Two of these parts form a fork at the end of a square tube, and a head or a rocker pivots in it. Each figure has two such forks, so 160 parts are needed a year.

Seen from the pivot axis:
- the tube is 30 mm square, points at the axis and ends 65 mm short of it; one part lies on each side of it;
- the pivot pin has a 20 mm shank;
- the hub between the two parts is 29 mm wide;
- a square bar that keeps the pin from turning will be welded on the outer face. Its farthest corner is 23 mm from the axis, and its direction differs between the two forks.

The worst load is a hand pushing the head sideways with 150 N, 0.71 m from the axis. With the head nodded right down, that point lies about 60° below the line of the tube. The fork sits under a hide, in damp air.

The sideways push twists the fork with 150 × 0.71 = 107 N m. With plates 36 mm apart between centres, the pin loads the two eyes with 3.0 kN each, in opposite directions along the line of the head. A 6 mm plate with 52 mm of width at the 20 mm hole has 192 mm² left, which gives about 15 MPa.

The plate is worked hardest at the tube's end, 65 mm from the axis, where it is 40 mm wide. With the head 60° off the tube's line, 3.0 × sin 60° = 2.6 kN acts across the plate and bends it edgewise with 2.6 × 65 = 169 N m. Its section modulus is 6 × 40² / 6 = 1600 mm³, so that is 106 MPa. The 1.5 kN along the plate adds 6 MPa, and the push itself, shared by both plates, bends them sideways with another 20 MPa. In all that is about 130 MPa, and mild steel yields at 235 MPa.

The eye could be smaller for strength alone. Its 26 mm radius comes from the keeper bar, whose corner reaches 23 mm. As the eye is round, the bar can be welded at any angle, so one plate suits both forks.

Behind the eye the plate runs back 130 mm from the axis, so it overlaps the tube by 65 mm. That part is 40 mm wide and set off centre: one edge lies 1 mm inside the tube's edge, and the other stands 11 mm proud, so a weld can run along both.

It is laser-cut mild steel. The hole is reamed for the pin.

The model, in OpenSCAD:

```openscad
// Yoke plate. Two of them make the fork at the end of the neck beam, and two that of the breathing hanger.

$fn = 96;

PLATE = 6;
BIG_PIN = 20;
YOKE_R = 26;
YOKE_L = 130;
YOKE_W = 40;
BEAM_SHORT = 65;

linear_extrude(PLATE)
    difference() {
        union() {
            hull() {
                circle(YOKE_R);
                translate([-BEAM_SHORT, YOKE_R - YOKE_W / 2])
                    circle(YOKE_W / 2);
            }
            translate([-YOKE_L, YOKE_R - YOKE_W])
                square([YOKE_L - BEAM_SHORT, YOKE_W]);
        }
        circle(BIG_PIN / 2);
    }
```
